- Quadcopter chassis; 20,000 a year, dry use. Datum: ground under the motors' centre, x forward, z up, mm.
- Motors hang at x, y ±31.8 from z 31.2: three M1.4 on a 6.6 circle, one toward y 0, heads 2.5 × 0.8; shafts with 3 mm clips up to z 32.5; three 0.9 leads inward.
- Guard: M2 from below, 29.4 out on both axes; seam z 25.6, recesses 3.8 × 0.7.
- Board grommets: under z 31.2, M2, 18 out on both axes. Its 5 × 11 capacitor leans 17° back from (−23.3, 0, 30.2).
- Video unit: 29.2 square, above z 37.4. Its lid grips walls at y 10 to 12, M1.4 at x ±19.3, z 49.3.
- Camera: 19 wide, M2 pivot at x 34.2, z 47.6, tilts 0 to 30°; back 4.7 behind. Optional screw 5.6 below. Hood outside y ±12.
- Antennas: places for two, one fitted, at y −7.7; 4.25 thick, from (−24.5, ±7.7, 46.8), 26° up, 20° outward.
- Loads: 1.1 N lift per motor; 25 N knocks.

The knock decides the shape. An arm 3.5 wide and 2.8 deep, alone, would see 25 N × 37 mm / 4.6 mm³ = 200 MPa. So a strut climbs from each pad to the side wall, and a bar runs to the side post.

Walls, cheeks, truss and antenna holders are one moulding in glass-filled nylon, stiff and transparent to radio. It parts at z 32, through the truss, with 0.7° of draft both ways on walls, webs and posts. Pads, arms, stays and board lugs are up to 2.8 mm deep, and with upright sides would drag in the mould; they lean by at least the same 0.7° from z 32, up to 0.03 mm a side. For the same reason the camera's stop lugs and the edges of its lands, 8 and 18 mm high, narrow upward by up to 0.1 and 0.2 mm a side; the camera's back meets a lug's foot when level and its top at 30°. A slide on each side forms the holes in the walls.

The pads sink the motor screws' heads by 1 mm, which leaves 1.8 mm under them. A channel under each arm, 1.5 wide and 1.9 deep, squeezes two leads side by side by 0.3, with the third over them.

Raised lands bring the cheeks in to 19 mm, so that they clamp the camera, and a lug on each stops it at both ends of its tilt. The rear post and lug are slanted off to stay 0.8 mm clear of the capacitor.

The model, in CadQuery:

```python
"""Frame."""

import cadquery as cq
from math import cos, radians, sin, sqrt, tan

DRAFT = 0.7
SLOPE = tan(radians(DRAFT))
SIDES = (1, -1)
WHEELBASE = 90
ARM = WHEELBASE / 2 / sqrt(2)
M14_CLEAR = 1.6
M2 = 2
M2_CLEAR = 2.4
M2_CLOSE = 2.2
LARGE_PAN = (2.5, 0.8)
HEAD_PLAY = 0.1
POST_AT = 29.4
POST_D = 5.2
POST_SEAM = 25.6
POST_TOP = 32.2
SPIGOT_D = 3.4
SPIGOT_H = 0.5
SPIGOT_TAPER = 0.2
FRAME_PARTING = 32
WALL_IN, WALL_OUT = 10, 12  # at the height of the camera's axis
PIVOT_X, PIVOT_Z = 34.2, 47.6
BAY_X, SILL_Z, WALL_TOP, FOOT_Z, ARCH_Z = 16.4, 35.7, 50.9, 26.5, 31.2
CHEEK_BROW = [(BAY_X + 0.2, 51.4), (27, 53.7), (38, 53.3)]
CHEEK_NOSE, CHEEK_HEEL, CHEEK_CHAMFER = (43.6, 42.3), 25.8, 0.7
WALL_ARCH = [(21, FOOT_Z), (19.2, 28), (16.4, 30.7), (12.5, ARCH_Z)]
WALL_TAIL = [(-24.7, FOOT_Z), (-25.1, 47.6), (-21.6, WALL_TOP)]
SLOT_R, SLOT_W, SLOT_ARC = 5.6, 2.2, 32
TILT_STOP_T, TILT_STOP_REACH = 1.6, 5.5  # a lug on each cheek that the camera's back meets at both ends of its tilt
LAND_W = 4.6  # a raised land inside each cheek, which clamps the camera
CROSS_T, CROSS_END = 1.4, (23.5, 10.6)
PAD_Z0, PAD_Z1, PAD_TIP, PAD_FLAT, PAD_R, PAD_HOLE, PAD_SINK = ARCH_Z, 34, 5.1, 3.6, 2, 3, 1
CLIP_ROOM = (3.8, 0.8)  # under each pad
ARM_W, ARM_ROOT, ARM_TIP = 3.5, (0, 12.3), (29.4, 31.6)
CHANNEL_W, CHANNEL_DEEP, CHANNEL_FROM, CHANNEL_TO = 1.5, 1.9, 1.4, 14  # under each arm, from its tip; it squeezes the motor's three leads by 0.3
CHANNEL_MOUTH, CHANNEL_CORNER = 0.2, 0.4
BAR_T, BAR_TIP, BAR_LOW = 1.3, (28.6, 33.4), 26.7
BRACE_T, BRACE_TIP, BRACE_LOW = 1.1, (9.2, 19.2), 28.8
STRUT_T, STRUT_ROOT, STRUT_TIP, STRUT_HIGH, STRUT_LOW = 1.5, (21, 11.4), (30.4, 28.8), 45.7, 39.6
LUG_D, LUG_TOP, STAY_W, STAY_END = 5, 33.4, 2.2, (19.6, 10.6)
LEDGE = (14.4, 3.3)
LEAN = 0.03  # a side, from the parting to the ends of pads, lugs and rounds: at least 0.7 degrees
BLEND_R, BLEND_TOP, POST_CAP = 0.6, 33.7, 0.25
MAST_ROOT, MAST_YAW, MAST_RISE = (-24.5, 7.7, 46.8), 20, 26
MAST_BORE, MAST_TIP = 4.1, 20.7
MAST_SECTION = [(4.3, 0.1), (3.5, 1.5), (1.9, 2.5), (0, 3.1), (-1.9, 2.5), (-3.1, 1), (-3.2, 0), (-3, -1.2), (-1.6, -3), (1.4, -3.3), (2, -5), (4.2, -5)]
MAST_SIDE = [(-2.6, -5.4), (3, -5.4), (10, -4.6), (11, -3.6), (12.6, -1.6), (MAST_TIP, -0.4), (MAST_TIP, 1.4), (17.8, 1.4), (17, 3.4), (14.8, 3.4), (13.5, 1),
             (7, 1), (6.8, 3.4), (4.6, 3.4), (3, 1.4), (0, 1.4)]
MAST_ZONES = (2.9, 5.6, 11.4, 14.8)  # in plan: first band, cradle, second band
GUSSET_AT, GUSSET_T, GUSSET_L = 3.15, 2, 7
LID_TOP = 52.1
EAR_X = 19.3
EAR_Z = 49.3
CASE_PITCH = 25.5
MOTOR_PCD = 6.6  # standard 3 x M1.4 motor face
BOARD_HOLE_AT = CASE_PITCH / sqrt(2)
CAN_D = 5
CAN_L = 11
CAN_LEAN = 17
CAN_FOOT = (-23.3, 0, 30.2)
CAN_ROOM = 0.8  # for a can at its largest and the board's float on its grommets
CAMERA_RANGE = (0, 30)
CAMERA_W = 19
CAMERA_BACK = -4.7


def both_sides(half):
    """A closed outline from its half at positive y."""
    return [*half, *((x, -y) for x, y in reversed(half) if y)]


def wall_y(y, z, way):
    """A face of the side wall at height z; way is 1 outside and -1 inside."""
    return y + way * SLOPE * (PIVOT_Z - FRAME_PARTING - abs(z - FRAME_PARTING))


def drafted_section(middle, thick, parting, z0, z1):
    """Corners of an upright web's section, thickest at the parting."""
    half = [(thick / 2 - SLOPE * abs(z - parting), z) for z in sorted({z0, parting, z1})]
    return [*((middle + h, z) for h, z in half), *((middle - h, z) for h, z in reversed(half))]


def web(start, end, thick, outline, parting=FRAME_PARTING):
    """A drafted upright web from start to end in plan; its outline is (share of the length, z)."""
    origin, up = cq.Vector(*start), cq.Vector(0, 0, 1)
    along = cq.Vector(*end) - origin
    side = cq.Plane(origin, along, along.cross(up))
    across = cq.Plane(origin, up.cross(along), along)
    heights = [z for _, z in outline]
    section = (
        cq.Workplane(across)
        .polyline(drafted_section(0, thick, parting, min(heights) - 1, max(heights) + 1))
        .close()
        .extrude(2 * along.Length, both=True)
    )
    return (
        cq.Workplane(side)
        .polyline([(share * along.Length, z) for share, z in outline])
        .close()
        .extrude(thick, both=True)
        .intersect(section)
    )


def cones(places, z, bottom, top, height):
    """Upright cones that stand at height z on places in plan."""
    cone = cq.Solid.makeCone(bottom, top, height)
    return cq.Workplane(origin=(0, 0, z)).pushPoints(places).eachpoint(lambda loc: cone.moved(loc), True)


def blend(first, second):
    """The round in the crotch of two bars in plan; each is (start, end, width), and runs out of the crotch."""
    p, q = [cq.Vector(*start) for start, _, _ in (first, second)]
    a, b = [(cq.Vector(*end) - cq.Vector(*start)).normalized() for start, end, _ in (first, second)]
    spread = a.cross(b).z
    fork = p + a * ((q - p).cross(b).z / spread)
    centre = fork + a * ((second[2] / 2 + BLEND_R - 0.05) / abs(spread)) + b * ((first[2] / 2 + BLEND_R - 0.05) / abs(spread))
    feet = [fork + way * (centre - fork).dot(way) for way in (a, b)]
    middle = [(centre.x, centre.y)]
    return (
        cq.Workplane(origin=(0, 0, PAD_Z0))
        .polyline([(v.x, v.y) for v in (fork, feet[0], centre, feet[1])])
        .close()
        .extrude(BLEND_TOP - PAD_Z0)
        .cut(cones(middle, FRAME_PARTING, BLEND_R, BLEND_R + LEAN, BLEND_TOP - FRAME_PARTING))
        .cut(cones(middle, PAD_Z0, BLEND_R + LEAN, BLEND_R, FRAME_PARTING - PAD_Z0))
    )


def trefoil(tip, flat):
    """Corners of a triangle with cut tips, one tip toward -y."""
    half = (2 * flat - tip) / sqrt(3)
    return [(tip * cos(a) - s * half * sin(a), tip * sin(a) + s * half * cos(a)) for a in map(radians, MOTOR_HOLES) for s in (-1, 1)]


def turned(point, angle):
    """A point of the plan turned about z."""
    (x, y), a = point, radians(angle)
    return x * cos(a) - y * sin(a), x * sin(a) + y * cos(a)


MOTOR_HOLES = (30, 150, 270)
POSTS = [turned((POST_AT, 0), a) for a in range(0, 360, 90)]
LUGS = [turned((BOARD_HOLE_AT, 0), a) for a in range(0, 360, 90)]
UNDER_ARM = cq.Plane(origin=(*ARM_TIP, PAD_Z0), xDir=(0, 0, 1), normal=cq.Vector(*ARM_ROOT) - cq.Vector(*ARM_TIP))
MAST_AXIS = cq.Vector(-cos(radians(MAST_RISE)) * cos(radians(MAST_YAW)), cos(radians(MAST_RISE)) * sin(radians(MAST_YAW)), sin(radians(MAST_RISE)))
MAST_OUT = cq.Vector(sin(radians(MAST_YAW)), cos(radians(MAST_YAW)), 0)
MAST = cq.Plane(origin=MAST_ROOT, xDir=MAST_OUT, normal=MAST_AXIS * -1)
MAST_PLAN = cq.Plane(origin=MAST_ROOT, xDir=(MAST_AXIS.x, MAST_AXIS.y, 0), normal=MAST_OUT)


def side_wall():
    thick = wall_y(WALL_OUT, FRAME_PARTING, 1) - wall_y(WALL_IN, FRAME_PARTING, -1)
    land = [(0, FRAME_PARTING), (0.05, PIVOT_Z + LAND_W / 2), (0.95, PIVOT_Z + LAND_W / 2), (1, FRAME_PARTING)]  # narrows upward
    outline = (
        cq.Workplane("XZ")
        .moveTo(*CHEEK_BROW[0])
        .threePointArc(CHEEK_BROW[1], CHEEK_BROW[2])
        .polyline([CHEEK_NOSE, (CHEEK_HEEL, FOOT_Z), *WALL_ARCH, *[(-x, z) for x, z in reversed(WALL_ARCH)], *WALL_TAIL,
                   (-CHEEK_BROW[0][0], WALL_TOP), (-BAY_X, SILL_Z), (BAY_X, SILL_Z)], includeCurrent=True)
        .close()
        .extrude(WALL_OUT + 1, both=True)
    )
    wall = (
        cq.Workplane("YZ")
        .polyline(drafted_section((WALL_IN + WALL_OUT) / 2, thick, FRAME_PARTING, FOOT_Z - 1, LID_TOP + 5))
        .close()
        .extrude(2 * CHEEK_NOSE[0], both=True)
        .union(web(*[(PIVOT_X - s * LAND_W / 2, WALL_IN) for s in SIDES], 2 * WALL_IN - CAMERA_W, land, PIVOT_Z))
        .intersect(outline)
    )
    wall = (
        wall.edges()
        .filter(lambda e: e.Center().y > WALL_OUT - 0.3 and e.Center().x > CHEEK_HEEL and e.Length() > 3)
        .chamfer(CHEEK_CHAMFER)
    )
    # the stop lug narrows upward; the camera's back meets its foot when level and its top when raised
    level, raised = CAMERA_RANGE
    back = lambda tilt, up: turned((CAMERA_BACK, up), tilt)
    low, knee, high = back(level, -TILT_STOP_REACH), back(level, CAMERA_BACK * tan(radians(raised - level) / 2)), back(raised, TILT_STOP_REACH)
    lug = [low, (knee[0] - SLOPE * (knee[1] - low[1]), knee[1]), high, (high[0] - 0.6, high[1] - 0.3), (high[0] - 0.7, low[1] - 0.1)]
    wall = wall.union(web((PIVOT_X, WALL_IN), (PIVOT_X + CAMERA_BACK, WALL_IN), 2 * TILT_STOP_T,
                          [(x / CAMERA_BACK, PIVOT_Z + z) for x, z in lug], PIVOT_Z + lug[-1][1]))
    # pads turn the draft round under the lug and under the struts
    for x0, x1, y, top in ((PIVOT_X + high[0] - 0.8, PIVOT_X + low[0] + 0.1, WALL_IN + 0.2, PIVOT_Z + low[1]),
                           *((s * (STRUT_ROOT[0] - 0.6), s * (STRUT_ROOT[0] + 1.4), WALL_OUT - 0.2, STRUT_LOW) for s in SIDES)):
        wall = wall.union(web((x0, y), (x1, y), 0.8 + 2 * SLOPE * (top - FRAME_PARTING), [(0, FRAME_PARTING), (0, top), (1, top), (1, FRAME_PARTING)], top))
    return wall


def seat_cutter(start, end, way):
    """The antenna's seat between two places in plan, open upward (way 1) or downward (way -1)."""
    r, lean = MAST_BORE / 2, 0.05
    ends = [(at, at * tan(radians(MAST_RISE)), s) for at, s in ((start, -1), (end, 1))]
    span = (
        cq.Workplane(MAST_PLAN)
        .polyline([(at + s * way * lean * up, z + up) for at, z, s in ends for up in (-12 * s, 12 * s)])
        .close()
        .extrude(MAST_BORE, both=True)
    )
    return (
        cq.Workplane(MAST)
        .workplane(offset=10)
        .moveTo(r, 0)
        .threePointArc((0, -way * r), (-r, 0))
        .lineTo(-r - 8 * SLOPE, way * 8)
        .lineTo(r + 8 * SLOPE, way * 8)
        .close()
        .extrude(-(MAST_TIP + 20))
        .intersect(span)
    )


def antenna_holder():
    """An inclined channel with two bands over the antenna and a cradle under it."""
    first, cradle, second, last = MAST_ZONES
    side = (
        cq.Workplane(cq.Plane(origin=MAST_ROOT, xDir=MAST_AXIS, normal=MAST_OUT))
        .polyline(MAST_SIDE)
        .close()
        .extrude(6, both=True)
    )
    holder = (
        cq.Workplane(MAST)
        .workplane(offset=5)
        .polyline(MAST_SECTION)
        .close()
        .extrude(-(MAST_TIP + 5))
        .intersect(side)
    )
    # the inner rail ends at the bands
    for at, out in ((first, -10), (last, 30)):
        z, s = at * tan(radians(MAST_RISE)), 1 if out > 0 else -1
        holder = holder.cut(
            cq.Workplane(MAST_PLAN)
            .workplane(offset=MAST_BORE / 2 - 0.1)
            .polyline([(out, -12), (at - s * 0.4, -12), (at, z), (at - s * 0.4, 20), (out, 20)])
            .close()
            .extrude(-8)
        )
    holder = (
        holder.cut(seat_cutter(-4, cradle, -1))
        .cut(seat_cutter(cradle, second, 1))
        .cut(seat_cutter(second, MAST_TIP + 4, -1))
    )
    # gusset down to the wall's end
    start, end = [MAST_PLAN.toWorldCoords((run, 0, GUSSET_AT)).toTuple()[:2] for run in (0, GUSSET_L)]
    holder = holder.union(web(start, end, GUSSET_T, [(0, FRAME_PARTING), (0.14, FRAME_PARTING), (1, 45), (1, 46), (0, 46)], 46))
    return holder.cut(
        cq.Workplane(origin=(WALL_TAIL[1][0] - 0.1, WALL_IN + 0.05 - 5, 0)).box(5, 5, WALL_TOP, centered=False)
    )


def lead_channel():
    """The channel under an arm that holds the motor's leads clear of bell and blades, with a lead-in at its mouth."""
    side = CHANNEL_W / 2
    half = [(0, side + CHANNEL_MOUTH), (CHANNEL_MOUTH, side), (CHANNEL_DEEP - CHANNEL_CORNER, side), (CHANNEL_DEEP, side - CHANNEL_CORNER)]
    return (
        cq.Workplane(UNDER_ARM)
        .workplane(offset=CHANNEL_FROM)
        .polyline(both_sides(half))
        .close()
        .extrude(CHANNEL_TO - CHANNEL_FROM)
    )


def pad_section(z, lean):
    """The motor pad's outline at height z."""
    corners = trefoil(PAD_TIP - lean, PAD_FLAT - lean)
    return cq.Sketch().polygon([*corners, corners[0]]).vertices().fillet(PAD_R - lean).reset().moved(cq.Location((0, 0, z)))


def truss_corner():
    """Motor pad with its arm, outer bar, brace and strut, half a cross wall, and a stay to the board's lug."""
    # the pad is widest at the parting
    corner = (
        cq.Workplane(origin=(ARM, ARM, 0))
        .placeSketch(pad_section(PAD_Z0, LEAN), pad_section(FRAME_PARTING, 0), pad_section(PAD_Z1, LEAN))
        .loft(ruled=True)
    )
    tapering = lambda a, b, low: [(a / 2, low), (a / 2, POST_TOP), (a, POST_TOP), (b, PAD_Z1), (1, PAD_Z1), (1, PAD_Z0), (b, PAD_Z0), (a, low)]
    corner = (
        corner.union(web(ARM_ROOT, ARM_TIP, ARM_W, [(0, PAD_Z0), (0, PAD_Z1), (1, PAD_Z1), (1, PAD_Z0)]))
        .union(web(LUGS[0], STAY_END, STAY_W, [(0, PAD_Z0), (0, LUG_TOP), (1, LUG_TOP), (1, PAD_Z0)]))
        .union(web(POSTS[1], BAR_TIP, BAR_T, tapering(0.1, 0.94, BAR_LOW)))
        .union(web(POSTS[1], BRACE_TIP, BRACE_T, tapering(0.22, 0.88, BRACE_LOW)))
        .union(web(STRUT_ROOT, STRUT_TIP, STRUT_T, [(0, STRUT_LOW), (0, STRUT_HIGH), (0.07, STRUT_HIGH), (0.92, PAD_Z1), (1, PAD_Z1), (1, PAD_Z0), (0.86, PAD_Z0)]))
    )
    inward, outward, brace = (ARM_TIP, ARM_ROOT, ARM_W), (ARM_ROOT, ARM_TIP, ARM_W), (BRACE_TIP, POSTS[1], BRACE_T)
    for crotch in ((inward, (BAR_TIP, POSTS[1], BAR_T)), (inward, (STRUT_TIP, STRUT_ROOT, STRUT_T)), (inward, brace), (outward, brace)):
        corner = corner.union(blend(*crotch))
    return (
        corner.union(web((POST_AT + 0.6, 0), CROSS_END, CROSS_T, [(0.1, FOOT_Z), (0.1, POST_TOP), (1, POST_TOP), (1, FOOT_Z)]))
        .cut(lead_channel())
    )


def frame_blank():
    """The frame without the holes that side cores form."""
    # a ledge between the arms' roots and the wall, and a bridge out to the side lug
    end = 1 - LEAN / LEDGE[1]
    frame = (
        truss_corner()
        .mirror("YZ", union=True)
        .union(side_wall())
        .union(antenna_holder())
        .union(web((0, WALL_IN + 1), (0, WALL_IN + 1 + LEDGE[1]), LEDGE[0], [(0, PAD_Z0), (0, PAD_Z1), (end, PAD_Z1), (1, FRAME_PARTING), (end, PAD_Z0)]))
        .union(web((0, WALL_OUT), (0, BOARD_HOLE_AT), LUG_D - 0.2, [(0, PAD_Z0), (0, LUG_TOP), (1, LUG_TOP), (1, PAD_Z0)]))
    )
    pads = [(ARM, ARM), (-ARM, ARM)]
    screws = [(x + MOTOR_PCD / 2 * cos(a), y + MOTOR_PCD / 2 * sin(a)) for x, y in pads for a in map(radians, MOTOR_HOLES)]
    frame = (
        frame.copyWorkplane(cq.Workplane(origin=(0, 0, PAD_Z1)))
        .pushPoints(pads)
        .hole(PAD_HOLE, PAD_Z1 - PAD_Z0)
        .pushPoints(screws)
        .cboreHole(M14_CLEAR, LARGE_PAN[0] + 2 * HEAD_PLAY, PAD_SINK, PAD_Z1 - PAD_Z0)
        .cut(cq.Workplane(origin=(0, 0, PAD_Z0)).pushPoints(pads).circle(CLIP_ROOM[0] / 2).extrude(CLIP_ROOM[1]))
        .mirror("XZ", union=True)
    )
    frame = (
        frame.union(cones(LUGS, FRAME_PARTING, LUG_D / 2, LUG_D / 2 - LEAN, LUG_TOP - FRAME_PARTING))
        .union(cones(LUGS, PAD_Z0, LUG_D / 2 - LEAN, LUG_D / 2, FRAME_PARTING - PAD_Z0))
        .cut(cq.Workplane(origin=(0, 0, PAD_Z0)).pushPoints(LUGS).circle(M2_CLEAR / 2).extrude(PAD_Z1 - PAD_Z0))
        .union(cones(POSTS, POST_SEAM, POST_D / 2 - 0.03, POST_D / 2 + 0.05, POST_TOP - POST_SEAM))
        .union(cones(POSTS, POST_SEAM - SPIGOT_H, SPIGOT_D / 2 - SPIGOT_TAPER, SPIGOT_D / 2, SPIGOT_H))
        .union(cones(POSTS, POST_TOP, POST_D / 2 - 0.1, POST_D / 2 - 0.1 - POST_CAP, POST_CAP))
    )
    # rear post and lug are slanted off round the capacitor, which leaves the frame along its own axis
    can = (
        cq.Workplane()
        .box(CAN_D + 2 * CAN_ROOM, CAN_D, CAN_L)
        .rotate((0, 0, 0), (0, 1, 0), -CAN_LEAN)
        .translate(CAN_FOOT)
    )
    return frame.cut(can).cut(
        cq.Workplane(origin=(0, 0, POST_SEAM - SPIGOT_H))
        .pushPoints(POSTS)
        .circle(0.4 * M2)
        .extrude(POST_TOP - POST_SEAM + SPIGOT_H - 1.2)
    )


def wall_holes():
    """Camera pivot, tilt slot and the lid's screw holes, as seen from the side."""
    def at(angle, r, past=0):
        x, z = turned((r, past), angle)
        return PIVOT_X + x, PIVOT_Z + z

    first, middle, last = -90, -90 + SLOT_ARC / 2, -90 + SLOT_ARC
    inner, outer = SLOT_R - SLOT_W / 2, SLOT_R + SLOT_W / 2
    return (
        cq.Workplane("XZ")
        .pushPoints([(PIVOT_X, PIVOT_Z)])
        .circle(M2_CLOSE / 2)
        .pushPoints([(EAR_X, EAR_Z), (-EAR_X, EAR_Z)])
        .circle(M14_CLEAR / 2)
        .moveTo(*at(first, outer))
        .threePointArc(at(middle, outer), at(last, outer))
        .threePointArc(at(last, SLOT_R, SLOT_W / 2), at(last, inner))
        .threePointArc(at(middle, inner), at(first, inner))
        .threePointArc(at(first, SLOT_R, -SLOT_W / 2), at(first, outer))
        .close()
        .extrude(WALL_OUT + 1, both=True)
    )


def make_frame():
    return frame_blank().cut(wall_holes())


result = make_frame()
```
